A gear is wanted that lifts the drive past its neighbours inside a micro servo. Its pin is fixed, 0.8 mm thick. With z up from the wheel's underside, in mm:

- Driven at 4.2 by a 9-tooth pinion, module 0.2, 25 degrees, shift 0.3, with full teeth up to z 0.7; ratio 3.667; 3.7 N at stall.
- Drives a 32-tooth wheel, module 0.2, shift -0.25, also 4.2 away on the same side, from z 7.7 to 9.1; ratio 3.2; 11 N at stall.
- A fixed boss, 2.5 across, holds the pin's foot and rises inside this gear to z 1.55.
- The roof above begins at z 9.2.

Top speed is 2,415 rpm, with grease, in damp air. Quantity: 60,000 a year.

The 33-tooth wheel needs only a 0.8 mm face for 3.7 N. The 10-tooth pinion carries 11 N at the far end, 7.45 to 9.1 mm up, and its load decides for PA6-GF30.

Between them stands a tapered hub, 4.3 mm at the wheel and 2.68 mm under the pinion. That gives the long, slender gear its stiffness where the pinion alone would have only 0.42 mm of rim round the bore.

The pin's boss has to stand inside the gear, so the underside has a recess 2.8 mm across and 1.6 mm deep. Its floor runs on the boss. It is drawn 0.05 mm above it, and the pinion's end 0.1 mm under the roof, so the gear has 0.15 mm of end play.

It is injection moulded from a central gate. The bore is drilled and reamed afterwards to 0.83 mm, with a lead-in at the recess to find the pin.

CAD program (CadQuery, mm):

```python
"""Second gear. The boss that holds its pin's foot stands inside its hub."""

import math
import cadquery as cq

PIN_LEAD_IN = 0.1
HEAD_H = 0.65
NOTCH_WALL = 0.45
STAGES = [
    # module, pinion's teeth, wheel's teeth, pinion's shift in modules, backlash, face width
    (0.2, 9, 21, 0.3, 0.03, 0.6),
    (0.2, 9, 33, 0.3, 0.03, 0.8),
    (0.2, 10, 32, 0.25, 0.03, 1.4),
    (0.3, 8, 23, 0.3, 0.025, 2.3),
    (0.35, 8, 21, 0.2, 0.02, 4.15),
]
PRESSURE_ANGLE, ADDENDUM, DEDENDUM, ROOT_GAP = 25, 0.95, 1.08, 0.035
WHEEL_GAP, TIP_GAP, THRUST_GAP, END_PLAY, BORE_PLAY = 0.15, 0.1, 0.05, 0.1, 0.03
HUB_D = 4.3
HUB_RECESS_D = 2.8
HUB_RECESS_H = 1.6
FACES = [face for *_, face in STAGES]
MOTOR_L = 12
STEP_Z = HEAD_H + NOTCH_WALL
MOTOR_Z = STEP_Z + THRUST_GAP
DECK_Z = MOTOR_Z + MOTOR_L
SHORT_PIN_D = 0.8
SOCKET_FLOOR = 0.35
PIN_B_SEAT = 1.15
LONG_PIN_Z = DECK_Z + SOCKET_FLOOR
FIRST_Z = LONG_PIN_Z + PIN_B_SEAT + THRUST_GAP
SECOND_Z = FIRST_Z + FACES[0] + WHEEL_GAP + THRUST_GAP
FOURTH_Z = SECOND_Z + FACES[1] + WHEEL_GAP + THRUST_GAP
OUTPUT_Z = FOURTH_Z + FACES[3] + WHEEL_GAP
THIRD_Z = OUTPUT_Z + FACES[4] + END_PLAY
TRAIN_TOP = THIRD_Z + FACES[2]


def polar(radius, angle):
    return radius * math.cos(math.radians(angle)), radius * math.sin(math.radians(angle))


def pinion_radius(stage):
    """Over the tips of that stage's pinion."""
    module, teeth, _, shift, *_ = STAGES[stage]
    return module * (teeth / 2 + ADDENDUM + shift)


def gear_outline(module, teeth, shift, backlash, dedendum, first):
    """Involute spur teeth, the first one centred on the angle first; each root is one arc, tangent to both flanks."""
    alpha = math.radians(PRESSURE_ANGLE)
    pitch_r = module * teeth / 2
    base_r, tip_r, root_r = pitch_r * math.cos(alpha), pitch_r + module * (ADDENDUM + shift), pitch_r + module * shift - dedendum
    thickness = module * (math.pi / 2 + 2 * shift * math.tan(alpha)) - backlash / 2
    half_tooth = thickness / (2 * pitch_r) + math.tan(alpha) - alpha
    half_gap = math.pi / teeth - half_tooth

    def flank(roll, side, middle):
        """A point on a flank of the tooth that is centred on the angle middle."""
        return polar(base_r * math.hypot(1, roll), middle + side * math.degrees(half_tooth - roll + math.atan(roll)))

    def root_depth(roll):
        """The radius that a root arc reaches if it leaves the flank at that roll angle."""
        return base_r * (1 / math.cos(roll + half_gap) - math.tan(roll + half_gap) + roll)

    end = math.sqrt((tip_r / base_r) ** 2 - 1)
    start = min((end * k / 1000 for k in range(20, 1000)), key=lambda roll: abs(root_depth(roll) - root_r))
    rolls = [start + (end - start) * k / 5 for k in range(6)]
    pitch = 360 / teeth
    outline = cq.Workplane("XY").moveTo(*flank(start, -1, first))
    for k in range(teeth):
        middle = first + k * pitch
        outline = (
            outline
            .spline([flank(roll, -1, middle) for roll in rolls[1:]], includeCurrent=True)
            .threePointArc(polar(tip_r, middle), flank(end, 1, middle))
            .spline([flank(roll, 1, middle) for roll in rolls[-2::-1]], includeCurrent=True)
            .threePointArc(polar(root_r, middle + pitch / 2), flank(start, -1, middle + pitch))
        )
    return outline.close()


def drive_way(stage):
    """The angle from a pinion to its wheel: only the second stage runs back toward the motor."""
    return 180 if stage == 1 else 0


def pinion_outline(stage):
    """A tooth lies on the line of centres."""
    module, teeth, _, shift, backlash, _ = STAGES[stage]
    return gear_outline(module, teeth, shift, backlash, module * DEDENDUM, drive_way(stage))


def wheel_outline(stage):
    """A gap lies on the line of centres."""
    module, _, teeth, shift, backlash, _ = STAGES[stage]
    return gear_outline(module, teeth, -shift, backlash, module * ADDENDUM + ROOT_GAP, drive_way(stage) + 180 + 180 / teeth)


stage = 1
length = TRAIN_TOP - SECOND_Z
pin_d = SHORT_PIN_D

wheel_h, recess_h = FACES[stage], HUB_RECESS_H
pinion_z = length - FACES[stage + 1] - WHEEL_GAP - END_PLAY
bore_r = (pin_d + BORE_PLAY) / 2

wheel = wheel_outline(stage).extrude(wheel_h)
pinion = pinion_outline(stage + 1).extrude(length - pinion_z).translate((0, 0, pinion_z))
hub = (
    cq.Workplane("XZ")
    .polyline([
        (0, wheel_h),
        (HUB_D / 2, wheel_h),
        (pinion_radius(stage + 1) + TIP_GAP, pinion_z),
        (0, pinion_z),
    ])
    .close()
    .revolve(360, (0, 0), (0, 1))
)
bore = (
    cq.Workplane("XZ")
    .polyline([
        (0, 0),
        (HUB_RECESS_D / 2, 0),
        (HUB_RECESS_D / 2, recess_h),
        (bore_r + PIN_LEAD_IN, recess_h),
        (bore_r, recess_h + PIN_LEAD_IN),
        (bore_r, length),
        (0, length),
    ])
    .close()
    .revolve(360, (0, 0), (0, 1))
)

result = wheel.union(hub).union(pinion).cut(bore)
```
